This block joins three members at the rear left corner of a spraying drone's frame. The datum is on the arm's axis at mid-height: x outward, y rearward, z up.

- Arm: 38 mm tube with a 34 mm bore, 40° from x towards y, rising 1.5°. It starts 20 mm behind the datum and has 4.1 mm holes in both sides 26 mm ahead of it.
- Rail: 20 × 50 mm box tube along y, centred on x = 0, ending at y = -36. Two M6 bolts cross it along x at y = -51, z = ±16.
- Cross member: 50 mm high, front face at y = -10.1, end cut parallel to the arm 23.6 mm from its axis. M5 threads at x = -55 and -66, z = ±17.5, open forwards.
- Antenna plate on top, at z = 25: M4 screws at (5, -27) and (-26, 5). At x = y = 0 the antenna's M8 stud, with a nut 13 mm across flats, hangs 4.5 mm below the plate.
- Wires and a hose leave the arm's inner end through a 34.8 mm rubber plug, 5 mm thick.
- Load: 300 N upwards, 682 mm out along the arm.
- 3,000 a year.

The faces that meet the rail, the cross member and the plate are all upright or level; only the arm's seat is tilted, by 1.5°. So I saw the block from a 6061-T6 extrusion, 50 mm long, and bore the arm's seat at its angle.

The seat is 38.2 mm wide and 58 mm deep. A void through the block's middle saves weight and makes room for the antenna's stud and nut. It leaves a closed ring at each end of the seat and a grooved wall along each side, 4.4 mm thick at its thinnest. The rings' middles are 50.5 mm apart, so the arm presses on the inner one with 300 × 648 / 50.5 = 3.8 kN.

Behind the seat the bore narrows to 34 mm, which stops the tube and squeezes the plug.

A fork with 3.9 mm jaws takes 30 mm of the rail, with 0.1 mm a side for adhesive. A tongue of the same thickness lies against the cross member's front face, so its screws go in from inside the frame. The M4 threads are repeated underneath.

The part in CadQuery (millimetres):

```python
"""Rear block A."""

from math import cos, hypot, radians, sin, tan
import cadquery as cq

BOTH = (1, -1)
PITCH = {3: 0.5, 4: 0.7, 5: 0.8, 6: 1, 8: 1, 12: 1}  # ISO metric; M8 and M12 are fine threads
CLEAR = {3: 3.4, 4: 4.5, 5: 5.5, 6: 6.6}  # ISO 273 medium
RIVET_HOLE = 4.1
CORNER_X = 91
RAIL_W = 20
RAIL_H = 50
FORK_FROM, FORK_TO, FORK_HALF, FORK_PLAY = 36, 66, 14, 0.1
FORK_BOLT, FORK_BOLT_Z, FORK_HOLE = 51, 16, 6.2
BLOCK_IN, BLOCK_OUT, BLOCK_HALF, BLOCK_RIVET = -26, 38, 23.5, 26
TONGUE_TO, BEAM_SCREWS, BEAM_SCREW_Z = 72, (25, 36), 17.5
PORTS = ((5, -27), (-26, 5))  # screw ports of a corner block
ARM_ANGLE = 40
DIHEDRAL = 1.5
TUBE_D = 38
TUBE_WALL = 2
SEAT_D = 38.2
TUBE_BORE = TUBE_D - 2 * TUBE_WALL
LEAD_IN, LEAD_IN_ANGLE = 2, 30  # at the mouth of each tube seat
ROOT = -20
FORK_GAP = RAIL_W / 2 + FORK_PLAY

c, s = cos(radians(ARM_ANGLE)), sin(radians(ARM_ANGLE))
along = cq.Vector(c * cos(radians(DIHEDRAL)), s * cos(radians(DIHEDRAL)), sin(radians(DIHEDRAL)))

# The extruded outline: a fork for the rail and a tongue for the rear cross member
flank = ((-FORK_GAP * c - BLOCK_HALF) / s, -FORK_GAP)  # where the tongue meets the inboard flank
rim = [
    (-FORK_HALF, (BLOCK_IN + FORK_HALF * c) / s),
    (-FORK_HALF, -FORK_TO),
    (-FORK_GAP, -FORK_TO),
    (-FORK_GAP, -FORK_FROM),
    (FORK_GAP, -FORK_FROM),
    (FORK_GAP, -FORK_TO),
    (FORK_HALF, -FORK_TO),
    (FORK_HALF, (FORK_HALF * s - BLOCK_HALF) / c),
    (BLOCK_OUT * c + BLOCK_HALF * s, BLOCK_OUT * s - BLOCK_HALF * c),
    (BLOCK_OUT * c - BLOCK_HALF * s, BLOCK_OUT * s + BLOCK_HALF * c),
    flank,
    (-TONGUE_TO, -FORK_GAP),
    (-TONGUE_TO, -FORK_HALF),
    ((BLOCK_IN + FORK_HALF * s) / c, -FORK_HALF),
]
sharp = [(-FORK_GAP, -FORK_FROM), (FORK_GAP, -FORK_FROM), flank]
block = (
    cq.Workplane("XY")
    .polyline(rim)
    .close()
    .extrude(RAIL_H / 2, both=True)
    .edges("|Z")
    .filter(lambda e: all(hypot(e.Center().x - u, e.Center().y - v) > 0.01 for u, v in sharp))
    .fillet(0.5)
)

# Its void, in line with the arm
void_from, void_to = BLOCK_IN + 13, BLOCK_OUT - 8
void = (
    cq.Workplane("XY")
    .box(void_to - void_from, 2 * (BLOCK_HALF - 7), RAIL_H)
    .edges("|Z")
    .fillet(3)
    .translate(((void_from + void_to) / 2, 0, 0))
    .rotate((0, 0, 0), (0, 0, 1), ARM_ANGLE)
)
block = block.cut(void)

# Tube seat, its lead-in and the bore behind it
root = cq.Plane(origin=along * ROOT, xDir=(-s, c, 0), normal=along)
seat = cq.Workplane(root).circle(SEAT_D / 2).extrude(BLOCK_OUT - ROOT + 2)
bore = cq.Workplane(root).circle(TUBE_BORE / 2).extrude(-(ROOT - BLOCK_IN + 2))
slope = tan(radians(LEAD_IN_ANGLE))
mouth_r = SEAT_D / 2 + (LEAD_IN + 1) * slope
lead_in = cq.Solid.makeCone(
    mouth_r, mouth_r - (LEAD_IN + 2) * slope, LEAD_IN + 2, along * (BLOCK_OUT + 1), along * -1
)
block = block.cut(seat).cut(cq.Workplane(obj=lead_in)).cut(bore)

# Bolt holes of the fork
fork_holes = (
    cq.Workplane("YZ", origin=(FORK_HALF, 0, 0))
    .pushPoints([(-FORK_BOLT, side * FORK_BOLT_Z) for side in BOTH])
    .circle(FORK_HOLE / 2)
    .extrude(-2 * FORK_HALF)
)

# Screw holes of the tongue
tongue_holes = (
    cq.Workplane("XZ", origin=(0, -FORK_HALF, 0))
    .pushPoints([(x - CORNER_X, side * BEAM_SCREW_Z) for x in BEAM_SCREWS for side in BOTH])
    .circle(CLEAR[5] / 2)
    .extrude(-(FORK_HALF - FORK_GAP))
)

# Rivet holes, across the tube seat
rivet_holes = (
    cq.Workplane(cq.Plane(origin=along * BLOCK_RIVET, xDir=along, normal=(s, -c, 0)))
    .circle(RIVET_HOLE / 2)
    .extrude(BLOCK_HALF, both=True)
)

# Screw ports, M4 from both ends; under a blind thread, the tap drill goes three pitches on
ports = (
    cq.Workplane("XY", origin=(0, 0, RAIL_H / 2))
    .pushPoints(PORTS)
    .circle(4 / 2)
    .extrude(-11)
    .pushPoints(PORTS)
    .circle((4 - PITCH[4]) / 2)
    .extrude(-(11 + 3 * PITCH[4]))
)

result = (
    block.cut(fork_holes)
    .cut(tongue_holes)
    .cut(rivet_holes)
    .cut(ports)
    .cut(ports.mirror("XY"))
)
```
